- The rear bearing of a seawater propeller runs on this fixed axle, which also takes the thrust.
- Datum: the end face of the titanium can that it stands on; distances run rearward.
- Can: 20 mm across, with a socket 10 mm wide for 4 mm, then M8 x 1 down to 14.5 mm.
- Propeller hub: two plastic bushes of 9 mm bore, with thrust faces 16 mm across. The front face lies at 2.7 mm, the rear one 14 mm behind it, and the hub needs 0.4 mm of end play. Up to 3.7 mm, the hub leaves a 23 mm room.
- Behind the hub: a washer 6.4 x 17 x 3 and an M6 lock nut to ISO 7040.
- 48 N of thrust either way at 2,600 rpm.
- Seawater from -2 to 30 °C; the plastic shrinks in the cold.
- Dealers replace it with ordinary spanners. 200 a year.

Seawater, a running surface and a low load suit 316 stainless, turned from bar.

Thread alone would centre the axle poorly, so a 9.97 mm pilot does that, with the M8 x 1 stem ahead of it and a 2 mm run-out groove between. Stem and pilot are 13 mm long and stop short of the socket's last thread. A 20 mm flange seats on the can and is the front thrust face; two flats, 17 mm apart, take a spanner.

The journal is 8.85 mm across. The 0.15 mm of clearance is there for the plastic's shrinking in the cold. It is 14.4 mm long against 14 mm over the bushes, which gives the 0.4 mm of end play however hard the nut is tightened, because the washer stops on the journal's end.

A 6.3 mm step centres the washer. The M6 end is 12 mm long, so that some thread shows behind washer and nut. At 48 N its core sees under 3 MPa.

The model, in CadQuery:

```python
"""Stub axle. z runs rearward from the stem's front end, so the can's end face lies at z = 13."""

import cadquery as cq

WET = 0.15
CLOSE = 0.03  # off the pilot that centres the axle in the can
LEAD = 0.5  # lead-in chamfer
EDGE = 0.3  # broken edge
HOUSING_AT = 85
HOUSING_L = 58
CAN_SPIGOT_L = 5
CAN_L = 65
CAN_AT = HOUSING_AT + HOUSING_L - CAN_SPIGOT_L
AXLE_STEM_M = 8
AXLE_STEM_L = 13
AXLE_PILOT_D = 10
AXLE_PILOT_L = 3.5
AXLE_RELIEF_D = 6.6
RELIEF_W = 2
AXLE_FLANGE_D, AXLE_FLANGE_T, AXLE_FLATS = 20, 2.5, 17
JOURNAL_D, AXLE_M, AXLE_THREAD_L, RETAINER_SEAT_D, RETAINER_SEAT_L = 9, 6, 12, 6.3, 1.2
THRUST_T = 2.5
END_PLAY = 0.2
BOSS_L = 9
AXLE_AT = CAN_AT + CAN_L - AXLE_STEM_L
JOURNAL_AT, JOURNAL_L = CAN_AT + CAN_L + AXLE_FLANGE_T, BOSS_L + 2 * (THRUST_T + END_PLAY)
RETAINER_AT = JOURNAL_AT + JOURNAL_L
AXLE_L = RETAINER_AT - AXLE_AT + AXLE_THREAD_L

flange, shoulder, journal = AXLE_STEM_L + AXLE_FLANGE_T, AXLE_L - AXLE_THREAD_L, JOURNAL_D - WET
pilot, neck, seat = AXLE_PILOT_D - CLOSE, AXLE_STEM_L - AXLE_PILOT_L, shoulder + RETAINER_SEAT_L

# (diameter, z) down the turned outline
outline = [
    (0, 0),
    (AXLE_STEM_M - 2 * 0.7, 0),
    (AXLE_STEM_M, 0.7),
    (AXLE_STEM_M, neck - RELIEF_W),
    (AXLE_RELIEF_D, neck - RELIEF_W),
    (AXLE_RELIEF_D, neck),
    (pilot - 2 * EDGE, neck),
    (pilot, neck + EDGE),
    (pilot, AXLE_STEM_L),
    (AXLE_FLANGE_D - 2 * EDGE, AXLE_STEM_L),
    (AXLE_FLANGE_D, AXLE_STEM_L + EDGE),
    (AXLE_FLANGE_D, flange - EDGE),
    (AXLE_FLANGE_D - 2 * EDGE, flange),
    (journal, flange),
    (journal, shoulder - EDGE),
    (journal - 2 * EDGE, shoulder),
    (RETAINER_SEAT_D, shoulder),
    (RETAINER_SEAT_D, seat),
    (AXLE_M, seat + LEAD),
    (AXLE_M, AXLE_L - 0.7),
    (AXLE_M - 2 * 0.7, AXLE_L),
    (0, AXLE_L),
]
axle = (
    cq.Workplane("XZ")
    .polyline([(d / 2, z) for d, z in outline])
    .close()
    .revolve(360, (0, 0, 0), (0, 1, 0))
)

# spanner flats
flats = (
    cq.Workplane("XY", origin=(0, 0, AXLE_STEM_L))
    .rarray(1, AXLE_FLATS + AXLE_FLANGE_T, 1, 2)
    .rect(AXLE_FLANGE_D, AXLE_FLANGE_T)
    .extrude(AXLE_FLANGE_T)
)

result = axle.cut(flats)
```
